This part ends a palletizing robot's forearm and carries the tilting fork. The datum is the wrist centre: x along the pitch axis, y back, z up, in mm.

- Back, y = 126: the forearm, with a 68 pilot, four M10 at (±46, ±46) and an 8 mm dowel at z = 49. Two bearings, 40 × 68 × 15, and a seal of 68 follow inside, from y = 40.
- Left, x = −59: the pitch reducer, with twelve M8 on an 86 circle, a dowel, a grease way and a 68 spigot. One more such bearing starts at x = −40.
- Right, x = 59: a sleeve with a 36 pilot and four M5 on a 47 circle.
- Mitre gears up to 63 across mesh at the centre and need grease.
- The fork passes at x = ±62, and 62 from the pitch axis in front.
- A 6 mm zeroing pin enters the right side at y = 70.
- Peak pitch torque 900 N m; low mass matters. 300 a year.

Shafts from three sides meet in one greased room, so I make a hollow T: a barrel along the pitch axis and a neck to the forearm. A sand casting in A356-T6 with a single core gives that shape at low mass, and 300 a year doesn't pay for a die.

The barrel's radius is 53 mm. The reducer's M8 threads then have 6 mm of metal outside them and 5 mm toward the bore, and the barrel stays inside the fork's sweep. Its end faces clear the fork by 3 mm. Threads for the reducer are 18 mm deep, over two diameters, as aluminium needs.

At the back, a flange 118 mm square and 26 mm thick takes the M10 screws. With 92 mm between the rows, 900 N m pulls 4.9 kN on each of two. The neck's wall is about 10 mm round the bearings.

A pad in front, at y = −51, has a 30 mm opening for greasing the gears. A small boss at the right holds the pin's hole. Every bore is machined from its own face.

The model, in build123d:

```python
"""Wrist housing."""

import math
from functools import cache
from typing import NamedTuple
from build123d import *

WRIST_HOME_D = 6
HOME_DEEP = 12
DRAFT, BLEND = 1.5, 8  # on castings: degrees, and the fillet where two masses meet
STOCK = 3  # on cast faces that are machined
LEAD = 0.5  # lead-in chamfer
PITCH = {3: 0.5, 4: 0.7, 5: 0.8, 6: 1, 8: 1.25, 10: 1.5, 12: 1.75, 16: 2, 20: 2.5}
GREASE_WAY = 6
SEAL_LEAD, SEAL_SLOPE = 0.8, 30  # the lead-in of a lip seal's bore, and its angle to the axis
X, Y, Z = Vector(1, 0, 0), Vector(0, 1, 0), Vector(0, 0, 1)
FLIP = Rot(180, 0, 0)


def place(at, out, along=None):
    """A place at a point, looking along out, with its own x along `along`."""
    return Location(Plane(at, x_dir=along or (Y if abs(Vector(out).X) > 0.9 else X), z_dir=out))


def evenly(count, first=0):
    return [first + 360 * k / count for k in range(count)]


def polar(radius, angle):
    return radius * math.cos(math.radians(angle)), radius * math.sin(math.radians(angle))


def ring(on, radius, angles, z=0):
    return [on * Pos(*polar(radius, angle), z) for angle in angles]


def corners(on, u, v, z=0):
    return [on * Pos(a * u, b * v, z) for a in (-1, 1) for b in (-1, 1)]


def flipped(places, z=0):
    """The same holes, seen from a face that lies z along them and looks the other way."""
    return [p * Pos(0, 0, z) * FLIP for p in places]


class Reducer(NamedTuple):
    """Two-stage cycloidal reducer with its own main bearings and seal. z = 0 is the back of the case's flange; the output is toward +z."""
    ratio: int
    rated: int
    outer: float
    flange: float
    pilot: float
    back: float  # the case behind the flange
    top: float  # the case's front end
    output: float
    face: float  # the output's face
    case_m: int
    case_r: float
    case_count: int
    out_m: int
    out_r: float
    out_angles: list
    o_ring: tuple

    def case_bolts(self, on, z=0):
        return ring(on, self.case_r, evenly(self.case_count, 180 / self.case_count), z)

    def out_bolts(self, on, z=0):
        return ring(on, self.out_r, self.out_angles, self.face + z)


PITCH_BOLTS = [end + 27 * (k - 2.5) for end in (0, 180) for k in range(6)]  # one gap takes the dowel, the other the grease
B_REDUCER = Reducer(63, 410, 159, 16, 133, 8, 40, 108, 45, 6, 73, 12, 8, 43, PITCH_BOLTS, (135, 1.5))
B6008 = (40, 68, 15)
CLIP_68 = (71, 2.65, 2.5, 6.1)
BIG_MITRE = (2, 30, 25, 24, 40, 46)  # module, teeth, bore, front and shoulder from the apex, hub
NECK_Y = 126  # the wrist's joint face behind the wrist centre
NECK_W = 118
NECK_BOLT = 46
SEAT_END = 70
WRIST_R, WRIST_HALF, NECK_R, NECK_FLANGE = 53, 59, 44, 26
NECK = place((0, NECK_Y, 0), Y, Z)
NECK_BOLTS = corners(NECK, NECK_BOLT, NECK_BOLT)
NECK_DOWEL = [NECK * Pos(49, 0, 0)]
NOSE = place((4, -51, 0), -Y)
NOSE_W = 66
NOSE_H = 42
NOSE_BOLTS = corners(NOSE, 27, 14)
B_AT = place((-WRIST_HALF - B_REDUCER.face, 0, 0), X, Z)
PITCH_DOWEL, PITCH_WAY = (Pos(*polar(B_REDUCER.out_r, angle), B_REDUCER.face) for angle in (270, 90))  # on the reducer's output: the dowel, and the grease's way out
PITCH_OUTLET = place((-46, -WRIST_R, 0), -Y)
UPPER_CROSS = place((0, 0, 0), X)
SLEEVE_PILOT = 36
SLEEVE_SCREWS = evenly(4, 45)
NOSE_BORE = 30
PITCH_HOME_R = 70
CUTS = []


def note(kind, places, **sizes):
    CUTS.append(dict(kind=kind, places=places, **sizes))


def half_section(points):
    """A turned shape's section from corners (diameter, z) or (diameter, z, radius)."""
    with BuildSketch(Plane.XZ) as section:
        with BuildLine():
            Polyline(*[(d / 2, z) for d, z, *_ in points], close=True)
        make_face()
        for d, z, radius in (p for p in points if len(p) > 2):
            fillet(section.vertices().sort_by_distance((d / 2, z, 0))[0], radius)
    return section.sketch


def round_body(points):
    with BuildPart() as body:
        revolve(half_section(points), Axis.Z)
    return body.part


def sink(places, steps, mode=Mode.SUBTRACT):
    """Takes a round, stepped shape away at each place; steps are (diameter, z), from the mouth inward."""
    tool = round_body([(0, steps[0][1]), *steps, (0, steps[-1][1])])
    with Locations(*places):
        add(tool, mode=mode)


def faced(at, width, height=None, high=9):
    """A milled face, round or square with the face mill's corners."""
    with BuildSketch(Plane(at)) as area:
        RectangleRounded(width, height, 31.5) if height else Circle(width / 2)
    extrude(area.sketch, high, dir=Plane(at).z_dir, mode=Mode.SUBTRACT)
    note("face", [at], width=width, height=height)


def bored(at, d, depth, lead=LEAD, fit=True, high=0, slope=45):
    """A bore with a lead-in, at slope to its axis; high: as far above the place as it has to clear."""
    sink([at], [*([(d + 2 * lead, 0), (d, -lead / math.tan(math.radians(slope)))] if lead else [(d, high)]), (d, -depth)])
    note("bore", [at], d=d, depth=depth, lead=lead, fit=fit, slope=slope)


def grooved(at, d, width):
    """A circlip groove, below the place."""
    sink([at], [(d, 0), (d, -width)])
    note("groove", [at], d=d, width=width)


def drilled(places, d, depth, through=True):
    sink(places, [(d, 4), (d, -depth - 2 * through)] if through else [(d, 0), (d, -depth)])
    note("drill", places, d=d, depth=depth, through=through)


def tapped(places, m, depth, through=False, pitch=None):
    """Threads are plain, at the major diameter; a blind one is drilled three pitches deeper."""
    pitch = pitch or PITCH[m]
    core = round(m - pitch + 0.001, 1)
    sink(places, [(m, 3), (m, -depth - 2)] if through else [(m, 3), (m, -depth), (core, -depth), (core, -depth - 3 * pitch)])
    note("tap", places, m=m, pitch=pitch, core=core, depth=depth, through=through)


def reamed(places, d, depth, through=False, lead=0):
    sink(places, [*([(d + 2 * lead, 0), (d, -lead)] if lead else [(d, 0)]), (d, -depth - 2 * through)])
    note("ream", places, d=d, depth=depth, through=through, lead=lead)


def outline(*points, r=0):
    """A flat outline from corners (u, v) or (u, v, radius), counter-clockwise."""
    with BuildSketch() as flat:
        Polygon(*[p[:2] for p in points], align=None)
        for u, v, radius in [(*p, r)[:3] for p in points]:
            if radius:
                fillet(flat.vertices().sort_by_distance((u, v, 0))[0], radius)
    return flat.sketch


def oblong(u0, u1, v0, v1, r=0):
    return outline((u0, v0), (u1, v0), (u1, v1), (u0, v1), r=r)


def prism(flat, plane, low, high):
    with BuildPart() as body:
        extrude(plane.offset(low) * flat, high - low, dir=plane.z_dir)
    return body.part


def drawn(flat, plane, low, high, edge=0, draft=DRAFT):
    """A cast mass: its outline lies on the parting plane and is drawn to low and high with draft; edge rounds its far faces."""
    with BuildPart() as mass:
        for reach in (low, high):
            if reach:
                face = plane * flat.face() if reach > 0 else -(plane * flat.face())
                extrude(face, abs(reach), taper=draft)
        if edge:
            levels = mass.faces().filter_by(plane).sort_by(Axis(plane.origin, plane.z_dir))
            fillet([e for face, reach in ((levels[0], low), (levels[-1], high)) if reach for e in face.edges()], edge)
    return mass.part


def rod(at, d, low, high):
    """A round core or print along the place's z."""
    return at * round_body([(0, low), (d, low), (d, high), (0, high)])


def sleeve_bolts(on, z):
    return ring(on, 23.5, SLEEVE_SCREWS, z)


@cache
def wrist_outside():
    half, reach = NECK_W / 2, WRIST_HALF + STOCK
    flange = outline((-half + 1, -half), (half - 1, -half), (half + 1, 0), (half - 1, half), (-half + 1, half), (-half - 1, 0))
    with BuildPart() as housing:
        add(rod(UPPER_CROSS, 2 * WRIST_R, -70, 70) & drawn(oblong(-reach - 1, reach + 1, -70, 70), Plane.XY, -70, 70))
        add(NECK * round_body([(0, -NECK_Y), (2 * NECK_R + 6, -NECK_Y), (2 * NECK_R + 6, 38 - NECK_Y), (2 * NECK_R, 63 - NECK_Y), (2 * NECK_R, -8), (0, -8)]))
        add(prism(flange, Plane.XZ, -NECK_Y - 20, 40 - NECK_Y) & prism(oblong(-half - 1, half + 1, -half, half, 14), Plane.XZ, -NECK_Y - 20, 40 - NECK_Y)
            & drawn(oblong(-80, 80, NECK_Y - NECK_FLANGE, NECK_Y + 5), Plane.XY, -70, 70))
        fillet(housing.edges(Select.NEW), BLEND)
        add(drawn(oblong(NOSE.position.X - NOSE_W / 2 - 2, NOSE.position.X + NOSE_W / 2 + 2, NOSE.position.Y - STOCK - 1.5, 0, 4), Plane.XY, -NOSE_H / 2 - 1, NOSE_H / 2 + 1, 3))
        add(drawn(oblong(36, reach, 42, PITCH_HOME_R + 9, 4), Plane.XY, -9, 9, 3))
    return housing.part


@cache
def wrist_room():
    """The mitre gears' room."""
    with BuildPart() as room:
        add(UPPER_CROSS * round_body([(0, -70), (58, -70), (58, -38), (72, -32), (72, 28), (62, 34), (30, 34), (30, 70), (0, 70)]))
        add(rod(NECK, 58, -NECK_Y, 12))
    return room.part


def on(frame, places, z=0):
    return [frame * p * Pos(0, 0, z) for p in places]


left, right = place((-WRIST_HALF, 0, 0), -X), place((WRIST_HALF, 0, 0), X)
with BuildPart() as housing:
    add(wrist_outside())
    add(wrist_room(), mode=Mode.SUBTRACT)
    faced(NECK, 180)
    bored(NECK, B6008[1], NECK_Y - BIG_MITRE[4], SEAL_LEAD, slope=SEAL_SLOPE)
    bored(NECK, 64, NECK_Y - 14, lead=0, fit=False)
    grooved(NECK * Pos(0, 0, SEAT_END + CLIP_68[1] - NECK_Y), *CLIP_68[:2])
    tapped(NECK_BOLTS, 10, NECK_FLANGE, through=True)
    reamed(NECK_DOWEL, 8, 11)
    faced(left, 2 * WRIST_R + 24)
    bored(left, B6008[1], WRIST_HALF - BIG_MITRE[4])
    bored(left, 64, 30, lead=0, fit=False)
    tapped(flipped(B_REDUCER.out_bolts(B_AT)), B_REDUCER.out_m, 18)
    reamed(flipped([B_AT * PITCH_DOWEL]), 8, 13)
    drilled(flipped([B_AT * PITCH_WAY]), GREASE_WAY, 15, through=False)
    tapped([PITCH_OUTLET], 10, 9.5, pitch=1)
    faced(right, 2 * PITCH_HOME_R + 24)
    reamed([place((WRIST_HALF, PITCH_HOME_R, 0), X)], WRIST_HOME_D, HOME_DEEP)
    bored(right, SLEEVE_PILOT, 27)
    tapped(sleeve_bolts(UPPER_CROSS, WRIST_HALF), 5, 13)
    faced(NOSE, 170, 90)
    bored(NOSE, NOSE_BORE, 19, lead=0, fit=False)
    tapped(NOSE_BOLTS, 4, 9)

result = housing.part
```
